Each load wheel hangs on a welded bracket: an upright, 152 mm long, under a flat top plate, both 8 mm steel. The wheel stands outboard of the upright and tries to bend the corner shut. Two of these parts, one at each end of the bracket, must stop that. The datum is the corner line between the upright's outer face and the top's underside, level with the axle. The top reaches 86 mm outboard. The upright's end edges are straight for 74 mm down. The tyre, 125 mm in diameter, fills the space from 4 to 74 mm outboard, with its axle 68.5 mm down. That leaves 13.5 mm between tyre and bracket end. In braking the wheel pushes up with 6.2 kN, 39 mm outboard. We need 800 a year.

Between tyre and bracket end there are 13.5 mm, so the stiffener has to be a flat plate standing across the corner. I cut it by laser from the same 8 mm S355 as the bracket. Flush with the end, it keeps 5.5 mm off the tyre.

It runs 70 mm down the upright and 56 mm out under the top, with a sloping free edge between. The moment is 6.2 kN × 39 mm = 0.24 kN m, half for each. Across the narrowest line, about 43 mm, that gives some 49 MPa even if the two plates take all of it.

The inner corner is cut off by 8 mm, so the bracket's own seam passes beneath. Both tips end in 8 mm blunt edges, because a sharp point would burn away in welding. The shape is the same from both sides and fits all four places.

The part in CadQuery (millimetres):

```python
"""Wheel gusset. x runs outboard and z up from the corner line; y = 0 is the plate's own middle, 72 mm before or behind the axle."""

import cadquery as cq

PLATE = 8

result = (
    cq.Workplane("XZ")
    .polyline([(8, 0), (0, -8), (0, -70), (8, -70), (56, -8), (56, 0)])
    .close()
    .extrude(PLATE / 2, both=True)
)
```
